Earthed body of an overhead power track, 1,184 long, hung by its top and plugged from below. In mm; x from the centre line, z from the track's underside, y from mid-length.
- Four insulated bars, x = −28 to 42.5 at 23.5 pitch: 15 wide, top z 53.5, resting at z 12 on ears 19 wide. A short circuit pushes each sideways, 25 N/mm at z 33.
- Earth bar: 5 wide, x −57, top z 51.5. Its flange bolts up to z 10.5, M6 at x −47.5, y ±180 and ±540. A plug blade needs 4.7 at its left.
- Hanger channel: 50 between lips, 57 beneath, crest z 68. Hanger clips: a slot along each top edge, x ±63 to ±74.5 at the mouth and out to ±78.5 beneath, floor z 51.
- Side grooves for 500 N of boxes: 9 deep, z 24 to 42.
- End plates: 5.5 screws at (−71.5, 41), (−76, 19), (65.5, 41), (70, 19).
- Earthing saddles: M5 at x ±32.5, 36 from each end, on bare seats at z 66. Their captive M6 bolts, at x ±16 and 12 from each end, reach down to z 56, with clips 9 across.
- Eight snap-on covers below.

Drips fall on it. 20,000 a year.

Rails, grooves and dividers all run lengthwise, so one 6063-T6 extrusion makes them together. The bars lie in four cells open below, their ears on the webs' feet. The inner webs thicken from 3 to 7.5 at the root, about 18 above the load: 25 x 18.25 / (7.5²/6) = 49 MPa. The outer two, 5.25 there, see 99. Plain 3 mm would see 300 and yield.

The 6 mm roof stays closed against drips. The M5 holes are blind, drilled 9.8 down from seats left standing where the rails are cut back, with 2.2 of metal below. The earth screws get 9 mm of thread.

Screw ports are open slots of 4.4 bore, which spares the die thin closed cores. A groove at the left and a lip at the right hold the covers, and eight milled notches in the last web set them lengthwise. Powder coat goes on last, with the inside and earth faces masked.

CAD program (FreeCAD, mm):

```python
"""Housing."""

import math

import FreeCAD as App
import Part
from FreeCAD import Vector

LENGTH = 1200
WIDTH = 165
WALL = 2.5
EDGE_R = 0.5
PITCH, FIRST_X = 23.5, -28
BAR_XS = [FIRST_X + i * PITCH for i in range(4)]
GAP_XS = [x - PITCH / 2 for x in BAR_XS]
BAR_H = 37.5
BAR_Z = 14
SLOT_W = 4.7
EARTH_X = -57
EARTH_W = 5
TONGUE_W = 2.5
EARTH_LEAD = 6
FLANGE_W = 19
BOND_X = -47.5
BOND_PITCH = 360
BOND_YS = [(i - 1.5) * BOND_PITCH for i in range(4)]
FLANGE_Z = BAR_Z - EARTH_LEAD
BOND_Z = FLANGE_Z + TONGUE_W
PLATE_T = 8
PORTS = [(-71.5, 41), (-76, 19), (65.5, 41), (70, 19)]
HOUSING_L = LENGTH - 2 * PLATE_T
SIDE_X, FLOOR_Z, ROOF_Z, RAIL_H = 81, 1, 60, 8
FOOT_BEVEL, EDGE_BEVEL = 4, (3.5, 6.5)
GROOVE_X, GROOVE_ZS = 72, (24, 34, 42)  # for the tap-off's hooks: ledge, top of the back wall, top of the mouth
UPSTAND = (2, 1.5)  # on the ledge's edge, keeps the hooks on
EDGE_SLOT_XS, EDGE_SLOT_Z = (63, 74.5), 51  # for hanger clips
RAIL_XS, RAIL_CUT = (25, 40, 45), 52  # lip, crest and foot; cut back at each end
SEAT_XS, SEAT_YS, SEAT_H = (28.5, 36.5), (8, 41), 6  # what is left of each rail under a saddle
ROOF_T, WEB_T, FOOT_W = 6, 3, 9  # the cells inside
WEB_ROOT, TAPER_ZS, HAUNCH = 7.5, (15, 42), 3  # the webs thicken toward the roof, for a short circuit of 31 kA
PROFILE_R = 0.4  # on the corners, for the die, but for those by the screw ports and the bends in the webs' taper
PORT_D, PORT_GAP, PORT_MOUTHS = 4.4, 2.2, (0, -45, -90, -90)  # open screw ports
EARTH_PLAY, KEEPER_Z, BOND_T = 0.75, 45, 9  # round the earth bar; roof of its slot; metal that its bolts thread into
EARTH_SLOT_X = EARTH_X - EARTH_W / 2 - SLOT_W  # the wall that backs the tap-off's earth blade
TOE_DEPTH, TOE_H = 4.5, 2.5  # groove for the closure strips' toes
LATCH_X, LATCH_W, LATCH_Z, LATCH_LIP = BAR_XS[-1] + (PITCH + WEB_T) / 2, 6, 15, 1  # slot and lip for their latches
GUIDE_Z, GUIDE_BEVEL = 4, 1.5  # the last web's tip sets each strip sideways; lead-in on it and on the lip
KEY_X = 75  # edge of the floor, beside the finger groove
SKIRT_T = 2
LEAD_IN = 1
STRIPS = 8
STRIP_PITCH = HOUSING_L / STRIPS
STRIP_YS = [(i + 0.5) * STRIP_PITCH - HOUSING_L / 2 for i in range(STRIPS)]
INDEX_X, INDEX_W, INDEX_DEPTH = LATCH_X - WEB_T / 2, 3, 2.5  # a notch in the last web's tip sets each strip lengthwise
TOP_X = sum(SEAT_XS) / 2
TOP_Y = 36
TOP_SCREW = (5, 10, 9.5, 3.7)
TOP_TAP, TOP_CORE, TOP_DRILL = 8.6, 4.2, 9.8  # depth of thread, tap drill and its depth, blind in the roof
BOLT_X, BOLT_Y = 16, 12
BOLT_D = 6
RELIEF_D, RELIEF_DEPTH = 11, 4.5  # in the roof, for the bolts' tips and clips until a strap is fitted
SIDES = (-1, 1)


def between(x0, x1, z0, z1):
    return [(x0, z0), (x1, z0), (x1, z1), (x0, z1)]


def mirrored(half):
    return [(-x, z) for x, z in reversed(half)]


def length_of(points):
    corners = [Vector(x, HOUSING_L / 2, z) for x, z in points]
    face = Part.Face(Part.makePolygon(corners + corners[:1]))
    return face.extrude(Vector(0, -HOUSING_L, 0))


def at_port(shape, port, way):
    """Lay a shape that stands on XY along the housing, at a port and turned to its mouth."""
    end = App.Placement(Vector(0, HOUSING_L / 2, 0), App.Rotation(Vector(1, 0, 0), 90))
    shape.Placement = end * App.Placement(Vector(*port, 0), App.Rotation(Vector(0, 0, 1), way))
    return shape


def is_die_corner(edge):
    if edge.BoundBox.YLength < HOUSING_L / 2:
        return False
    c = edge.CenterOfMass
    if GAP_XS[0] < c.x < LATCH_X and round(c.z) in TAPER_ZS:
        return False
    return all(math.hypot(c.x - x, c.z - z) > PORT_D / 2 + WALL + EDGE_R for x, z in PORTS)


def housing_extrusion():
    (ledge, back, mouth), (lip, crest, foot), (shoulder, edge) = GROOVE_ZS, RAIL_XS, EDGE_SLOT_XS
    bevel_z, rail_z, inner_x = ROOF_Z - EDGE_BEVEL[1], ROOF_Z + RAIL_H, SIDE_X - WALL
    floor, shelf, ceiling, seat = FLOOR_Z + WALL, EDGE_SLOT_Z - WALL, ROOF_Z - ROOF_T, BAR_Z - SKIRT_T
    rim_x, rim_z = SIDE_X - UPSTAND[0], ledge + UPSTAND[1]
    outline = [(SIDE_X - FOOT_BEVEL, FLOOR_Z), (SIDE_X, FLOOR_Z + FOOT_BEVEL),
               (SIDE_X, rim_z), (rim_x, rim_z), (rim_x, ledge), (GROOVE_X, ledge), (GROOVE_X, back), (SIDE_X, mouth),
               (SIDE_X, bevel_z), (SIDE_X - EDGE_BEVEL[0], ROOF_Z), (edge, ROOF_Z), (inner_x, bevel_z - 1),
               (inner_x, EDGE_SLOT_Z), (shoulder, EDGE_SLOT_Z), (shoulder, ROOF_Z),
               (foot, ROOF_Z), (crest, rail_z), (lip, rail_z), (lip, rail_z - WALL), (SEAT_XS[0], rail_z - WALL), (SEAT_XS[0], ROOF_Z)]
    corner = [(inner_x - WALL, floor), (inner_x, floor + WALL)]
    # A tap-off's earth blade goes up between the earth bar and the wall at its left.
    wall, toe, ramp = EARTH_SLOT_X, EARTH_SLOT_X - TOE_DEPTH, floor + TOE_H + TOE_DEPTH
    left, right = [EARTH_X + side * (EARTH_W / 2 + EARTH_PLAY) for side in SIDES]
    head, flange = BAR_Z + BAR_H + EARTH_PLAY, left + FLANGE_W + 2 * EARTH_PLAY
    earth_way = [(wall - FLOOR_Z - LEAD_IN, 0), (wall, FLOOR_Z + LEAD_IN), (wall, floor), (toe, floor), (toe, floor + TOE_H), (wall, ramp),
                 (wall, KEEPER_Z), (left, KEEPER_Z), (left, head), (right, head), (right, BOND_Z), (flange, BOND_Z), (flange, seat - WEB_T)]
    # At the right, the slot for the closure strips' latches and a groove for the finger that frees them.
    web, catch, leg = LATCH_X - WEB_T, LATCH_X + LATCH_W, LATCH_X + LATCH_W + LATCH_LIP
    latch_way = [(web, seat - WEB_T), (web, GUIDE_Z), (LATCH_X - GUIDE_BEVEL, GUIDE_Z), (LATCH_X, GUIDE_Z + GUIDE_BEVEL), (LATCH_X, ledge - WALL),
                 (leg, ledge - WALL), (leg, LATCH_Z), (catch, LATCH_Z), (catch, LATCH_Z - WALL + GUIDE_BEVEL), (catch + GUIDE_BEVEL, LATCH_Z - WALL),
                 (leg + WEB_T, LATCH_Z - WALL), (leg + WEB_T, PORTS[3][1]), (inner_x, PORTS[3][1]), *reversed(corner), (KEY_X, floor), (KEY_X, 0)]
    left_hollow = [(wall - WEB_T, ledge - WALL), (-inner_x, ledge - WALL), *mirrored(corner),
                   (toe - WALL, floor), (toe - WALL, floor + TOE_H + 1), (wall - WEB_T, ramp + 0.5)]
    bond_hollow = between(right + WALL, GAP_XS[0] - WEB_T / 2, BOND_Z + BOND_T, ceiling)
    right_hollow = [(LATCH_X, ledge), (GROOVE_X - WALL, ledge), (GROOVE_X - WALL, back + 1), (inner_x, mouth + 1), (inner_x, shelf), (LATCH_X, shelf)]
    # Four cells, open below. Each liner lies by its ears on the feet of two webs, and is guided between their roots.
    gap, wide, narrow = [(PITCH - thick) / 2 for thick in (FOOT_W, WEB_T, WEB_ROOT)]
    flank = [(gap, 0), (gap, seat), (wide, seat), (wide, TAPER_ZS[0]), (narrow, TAPER_ZS[1]), (narrow, ceiling - HAUNCH), (narrow - HAUNCH, ceiling)]

    body = length_of(outline + mirrored(outline))
    for hollow in (earth_way + latch_way, left_hollow, bond_hollow, right_hollow):
        body = body.cut(length_of(hollow))
    cell = length_of(flank + mirrored(flank))
    for x in BAR_XS:
        body = body.cut(cell.translated(Vector(x, 0, 0)))

    port_x, port_z = PORTS[2]
    body = body.fuse(length_of(between(port_x - WEB_T / 2, port_x + WEB_T / 2, port_z, shelf)))
    for port, way in zip(PORTS, PORT_MOUTHS):
        body = body.fuse(at_port(Part.makeCylinder(PORT_D / 2 + WALL, HOUSING_L), port, way))
    for port, way in zip(PORTS, PORT_MOUTHS):
        bore = Part.makeCylinder(PORT_D / 2, HOUSING_L)
        slit = Part.makeBox(wall - PORTS[0][0], PORT_GAP, HOUSING_L, Vector(0, -PORT_GAP / 2, 0))
        body = body.cut(at_port(bore, port, way)).cut(at_port(slit, port, way))
    body = body.removeSplitter()
    return body.makeFillet(PROFILE_R, [e for e in body.Edges if is_die_corner(e)])


def four_at(x, inset, z):
    """Points at both sides and both ends, inset from the ends."""
    return [Vector(side * x, end * (HOUSING_L / 2 - inset), z) for side in SIDES for end in SIDES]


def blocks(points, length, width, height):
    """Boxes that stand centred on the points."""
    return [Part.makeBox(length, width, height, p - Vector(length / 2, width / 2, 0)) for p in points]


def drills(points, diameter, depth):
    """Cylinders that go down from the points."""
    return [Part.makeCylinder(diameter / 2, depth, p, Vector(0, 0, -1)) for p in points]


housing = housing_extrusion()
rail_ends = [Vector(0, end * HOUSING_L / 2, ROOF_Z) for end in SIDES]
housing = housing.cut(blocks(rail_ends, WIDTH, 2 * RAIL_CUT, RAIL_H))
seats = four_at(TOP_X, sum(SEAT_YS) / 2, ROOF_Z)
housing = housing.fuse(blocks(seats, SEAT_XS[1] - SEAT_XS[0], SEAT_YS[1] - SEAT_YS[0], SEAT_H))
top_screws = four_at(TOP_X, TOP_Y, ROOF_Z + SEAT_H)
housing = housing.cut(drills(top_screws, TOP_SCREW[0], TOP_TAP))
housing = housing.cut(drills(top_screws, TOP_CORE, TOP_DRILL))
housing = housing.cut(drills(four_at(BOLT_X, BOLT_Y, ROOF_Z), RELIEF_D, RELIEF_DEPTH))
bonds = [Vector(BOND_X, y, BOND_Z + BOND_T) for y in BOND_YS]
housing = housing.cut(drills(bonds, BOLT_D, BOND_T))
notches = [Vector(INDEX_X, y, GUIDE_Z) for y in STRIP_YS]
housing = housing.cut(blocks(notches, 2 * WEB_T, INDEX_W, INDEX_DEPTH))

result = housing.removeSplitter()
Part.show(result)
```
